All leads of a 400 V switch box leave through its front wall, which must stay in place when the cover is lifted off. The datum is the middle of the floor's front edge, at its top. The floor is 15 mm thick and 354 mm wide, with M4 threads 7.5 mm down at y = 0 and ±140. The cover's ceiling is 57 mm up, and its sides are 177.5 mm out.

Leads of 12 mm, with 17 mm wide lugs already crimped on, pass at y = ±162, ±134, ±106, ±78 and 50, at heights of 17.25 and 44.25 mm. Wires of 4 mm pass at y = 12 and 28, at 17.25 and 40.5 mm, and at y = -34, at 17.25 and 44.25 mm. The two at 40.5 mm end in 14 mm wide lugs. Rubber strips on the outer face grip them all. The box stands outdoors under an eave. Five a year.

The wall has to insulate and hold 24 leads in their places, and only five are made a year. I print it in PA12 powder, which needs no tool and allows any pattern of holes. The powder should be a flame-retardant grade, as the box carries 400 V.

It is a flat plate, 4 mm thick and 354 mm wide. It reaches from the floor's underside to 56.5 mm above its top, so the cover passes over it with 0.5 mm to spare. Three 4.5 mm holes let it be screwed to the floor's edge, independent of the cover.

The eighteen large holes are 19 mm, so a 17 mm lug passes with 1 mm on each side and a lead can be changed complete. At 28 mm spacing this leaves 9 mm of wall between neighbours. The wires get 11 mm holes. A 14 mm lug doesn't pass these, so the two wires that have one are threaded bare and crimped inside the box. The rubber strips outside close what remains open.

CAD program (build123d, mm):

```python
"""Power wall, drawn lying on its inner face. The origin is the brief's datum; x is the brief's y, y is height, and z points out of the box."""

from build123d import *

CLEAR = {3: 3.4, 4: 4.5, 5: 5.5, 6: 6.6, 8: 9, 10: 11, 12: 13}
POWER_SIZE = (184, 354, 135)
POWER_STEP = (35, 60)
COVER_PLAY = 0.5
COVER_T = 3
POWER_BASE_T = 15
WALL_T, WALL_SCREW_Y = 4, (-140, 0, 140)
BAR_T = 8
FUSE_PITCH = 28
TAG_T = 3
LAST_FUSE_Y = 162
CONTACTOR_AT = (-10, -34)
FEED_Y = (12, 28)
RETURN_POST_H = 30
LUG_W = 17
LUG_BARREL_D = 12.5
WIRE_BARREL_D = 5
LEAD_D = 12
WIRE_D = 4
BRANCH_Y, PACK_Y = [FUSE_PITCH * i - LAST_FUSE_Y for i in range(4)], [LAST_FUSE_Y - FUSE_PITCH * i for i in reversed(range(5))]
FUSE_Y = BRANCH_Y + PACK_Y


def oblong(x0, y0, x1, y1):
    return [(x0, y0), (x1, y0), (x1, y1), (x0, y1)]


PLUS_Z, RETURN_Z, FEED_RETURN_Z = BAR_T + TAG_T + LUG_BARREL_D / 2, RETURN_POST_H + BAR_T + LUG_BARREL_D / 2, RETURN_POST_H + BAR_T + WIRE_BARREL_D / 2
PLUS_WAYS = [(y, PLUS_Z, LEAD_D) for y in FUSE_Y] + [(y, PLUS_Z, WIRE_D) for y in (*FEED_Y, CONTACTOR_AT[1])]
RETURN_WAYS = [(y, RETURN_Z, LEAD_D) for y in FUSE_Y] + [(y, FEED_RETURN_Z, WIRE_D) for y in FEED_Y] + [(CONTACTOR_AT[1], RETURN_Z, WIRE_D)]
WALL_TOP = POWER_STEP[1] - COVER_T - COVER_PLAY

with BuildPart() as wall:
    with BuildSketch():
        Polygon(*oblong(-POWER_SIZE[1] / 2, -POWER_BASE_T, POWER_SIZE[1] / 2, WALL_TOP), align=None)
        for y, z, d in PLUS_WAYS + RETURN_WAYS:  # 7 mm wider than the cable: a lead's 17 mm lug passes, a wire's 14 mm lug doesn't
            with Locations((y, z)):
                Circle((d + LUG_W + 2 - LEAD_D) / 2, mode=Mode.SUBTRACT)
        with Locations(*[(y, -POWER_BASE_T / 2) for y in WALL_SCREW_Y]):
            Circle(CLEAR[4] / 2, mode=Mode.SUBTRACT)
    extrude(amount=WALL_T)

result = wall.part
```
